Each time a drone's wing is pushed on, its nine-way D-sub socket is driven outboard with about 30 N, and this part has to stop it from behind. The socket's flange, 30.8 x 12.5 x 1 mm with two 3.1 mm holes 25 mm apart, lies at the inner side of a 31.2 x 12.9 mm window in a 2 mm plywood web; taking the flange's centre and the web's outer face as datum, a D-shaped body of 19 x 10.7 mm, its wide side up and its flanks at 80 degrees to it, sticks out through the window with its soldered wires, and two foam buttresses, about 5.5 mm wide and 38 mm apart along the wing's chord, begin about 2.2 mm outboard. Two wings to an aircraft make 400 a year.

The flange lies 1 mm below the web's face, so a flat plate wouldn't touch it. A 1 mm boss reaches into the window and bears on the flange at both ends of the socket's body. The 30 N is then spread over about 125 mm².

The plate is 46 x 13.6 mm and 2 mm thick. It laps the plywood by 7.4 mm at each end, for glue. Those ends also stand about 0.2 mm in front of the foam buttresses, which take the push in compression if the glue line gives.

Pegs of 2.7 mm enter the flange's holes and keep the socket in place. The middle is open for the body and its wires, which leaves narrow strips above and below. It is ASA, printed solid on its back with boss and pegs upright.

The part in build123d (millimetres):

```python
"""Connector backer."""

from functools import cache
from build123d import *

FAR = 100
PLY = 2
DSUB_FLANGE = (30.8, 12.5)
DSUB_BACK = (19, 10.7)
DSUB_HOLES = 25
DSUB_FLANGE_T = 1
DSUB_BACKER = (46, 13.6, 2)


def dsub_outline(size):
    long, high = size
    with BuildSketch() as sketch:
        Trapezoid(long, high, 80, rotation=180)
        fillet(sketch.vertices(), high / 4)
    return sketch.face()


@cache
def make_connector_backer():
    """Its boss reaches into the root web's window and bears on the socket's flange, with a peg in each of its holes. Its ends lap the web, and the wing's buttresses stand behind them."""
    boss = PLY - DSUB_FLANGE_T
    with BuildPart() as part:
        with BuildSketch():
            RectangleRounded(*DSUB_BACKER[:2], 1)
        extrude(amount=-DSUB_BACKER[2])
        with BuildSketch():
            RectangleRounded(*DSUB_FLANGE, 1)
        extrude(amount=boss)
        with Locations((0, 0, boss)), GridLocations(DSUB_HOLES, 0, 2, 1):
            Cylinder(1.35, DSUB_FLANGE_T - 0.2, align=(Align.CENTER, Align.CENTER, Align.MIN))
        with BuildSketch():
            Rectangle(DSUB_BACK[0] + 0.4, FAR)
        extrude(amount=boss, mode=Mode.SUBTRACT)
        extrude(dsub_outline([size + 0.4 for size in DSUB_BACK]), amount=PLY + 1, both=True, mode=Mode.SUBTRACT)
    return part.part


result = make_connector_backer()
```
